Design the can that holds a small frameless motor and its rear bearing. Datum: motor axis z, open end at z = 30.

1. Stator: 50 mm diameter, z 33.8 to 41.8, bonded in; 0.7 N m peak. Its windings, 37.6 to 46.8 mm diameter, reach z 45.8. The 33.8 mm rotor reaches z 43.8; its 26 mm bore is open from z 40.3, where the shaft's drum ends.
2. Rear bearing: 16 mm outside, z 41.3 to 46.3, with a 0.8 mm wave washer behind it.
3. A motor plate closes z 30. Its 2.5 mm long spigot fits the stator's bore in the can and carries the front bearing.
4. On a 64 mm circle: eight M3 screws from 22.5 degrees, three M2 at 45, 135 and 270, and a 2 mm dowel at 10. The flange lies in a 70 mm recess that the plate already centres in.
5. An encoder board lies on z 48.2, with M2 screws at x ±13; its chip faces a magnet on the axis.
6. The motor leads leave toward +y.

The air gap depends on both bearings lining up with the stator. I bore the stator's seat from the open end, and the plate's spigot enters that same 50.05 mm bore. The rear bearing's seat is turned in the same clamping, so three fits share one axis.

It is turned from 6061-T6, which carries the stator's heat away through a 1.7 mm wall. The stator stops on a narrow shoulder at z 41.8. Inside that shoulder, stepped ring-shaped rooms clear the rotor to z 44.4 and the windings to z 46.6, and leave a boss round the bearing.

The flange is 2 mm thick and 69.8 mm across. It stays loose in its recess, because a second centring would fight the plate's. Milling adds the screw and dowel holes, two M2 threads for the board and an open 8 mm notch for the leads. A 13 mm hole lets the chip see the magnet.

The model, in OpenSCAD:

```openscad
// Motor housing.

$fn = 192;
eps = 0.01;

RING_Z = 4;
HAT_OD = 70;
HAT_T = 2.5;
HAT_PCD = 64;
HAT_LONG = 23.5;
GEAR_BOLTS = 8;
M3_CLEAR = 3.4;
HAT_Z = RING_Z + HAT_LONG - HAT_T;
STATOR_OD = 50;
STACK = 8;
STACK_Z = 33.8;
BALL_OD = 16;
BALL_WIDE = 5;
REAR_BEARING_Z = 41.3;
WAVE_HIGH = 0.8;
DOWEL_D = 2;
DOWEL_ANGLE = 10;
PLATE_SCREW_ANGLES = [45, 135, 270];
M2_CLEAR = 2.2;
PLATE_Z = HAT_Z + HAT_T;
PLATE_T = 2.5;
CAN_Z = PLATE_Z + PLATE_T;
CAN_FLANGE_T = 2;
CAN_OD = 53.5;
CAN_TOP = 48.2;
CHIP_HOLE = 13;
CAN_ROOMS = [[10.5, 24.3, 44.4], [17.8, 24.3, 46.6]];  // for the rotor's and the windings' ends: inner and outer radius, z
CAN_NOTCH_WIDE = 8;
CAN_NOTCH_Y = 26;
CAN_NOTCH_Z = 43;
BOND = 0.05;           // on the diameter: in bonded seats
BEARING_PLAY = 0.02;   // on the diameter: round the rotor bearings
ENCODER_SCREWS = [[-13, 0], [13, 0]];

function polar(radius, degrees) = radius * [cos(degrees), sin(degrees)];

function bolt_circle(diameter, count, first = 0) =
    [for (k = [0 : count - 1]) polar(diameter / 2, first + 360 * k / count)];

function spot(point) = [point[0] / 2, point[1]];

function toward(here, other, distance) =
    here + (other - here) / norm(other - here) * distance;

// A closed outline of [diameter, z] or [diameter, z, chamfer] as plain [radius, z] points.
function chamfered(points) = let (n = len(points)) [
    for (k = [0 : n - 1])
        let (here = spot(points[k]),
             sides = [spot(points[(k + n - 1) % n]), spot(points[(k + 1) % n])])
        each len(points[k]) > 2
            ? [for (other = sides) toward(here, other, points[k][2])]
            : [here]
];

STACK_TOP = STACK_Z + STACK;
WAVE_Z = REAR_BEARING_Z + BALL_WIDE;
GEAR_SCREWS = bolt_circle(HAT_PCD, GEAR_BOLTS, 180 / GEAR_BOLTS);
DOWEL = polar(HAT_PCD / 2, DOWEL_ANGLE);
PLATE_SCREWS = [for (angle = PLATE_SCREW_ANGLES) polar(HAT_PCD / 2, angle)];
DOWEL_HOLE = DOWEL_D + 0.1;
BALL_SEAT = BALL_OD + BEARING_PLAY;
STATOR_SEAT = STATOR_OD + BOND;
CAN_FLANGE_D = HAT_OD - 0.2;  // clear of its 70 mm recess: the motor plate alone centres the motor
MOTOR_HOUSING = [
    [STATOR_SEAT, CAN_Z, 0.5],
    [CAN_FLANGE_D, CAN_Z, 0.3],
    [CAN_FLANGE_D, CAN_Z + CAN_FLANGE_T, 0.3],
    [CAN_OD, CAN_Z + CAN_FLANGE_T],
    [CAN_OD, CAN_TOP, 0.8],
    [CHIP_HOLE, CAN_TOP],
    [CHIP_HOLE, WAVE_Z + WAVE_HIGH],
    [BALL_SEAT, WAVE_Z + WAVE_HIGH],
    [BALL_SEAT, STACK_TOP, 0.3],
    [STATOR_SEAT, STACK_TOP]
];

// The half section of the turned piece.
module section() {
    difference() {
        polygon(chamfered(MOTOR_HOUSING));
        for (room = CAN_ROOMS)
            translate([room[0], STACK_TOP - eps])
                square([room[1] - room[0], room[2] - STACK_TOP + eps]);
    }
}

module holes(spots, diameter) {
    for (p = spots)
        translate([p[0], p[1], CAN_Z - eps])
            cylinder(d = diameter, h = CAN_TOP - CAN_Z + 2 * eps);
}

module housing() {
    difference() {
        rotate_extrude() section();
        holes(GEAR_SCREWS, M3_CLEAR);
        holes(PLATE_SCREWS, M2_CLEAR);
        holes([DOWEL], DOWEL_HOLE);
        holes(ENCODER_SCREWS, 2);
        // way out for the motor's leads
        translate([0, CAN_NOTCH_Y, CAN_NOTCH_Z])
            cylinder(d = CAN_NOTCH_WIDE, h = CAN_TOP - CAN_NOTCH_Z + eps);
    }
}

housing();
```
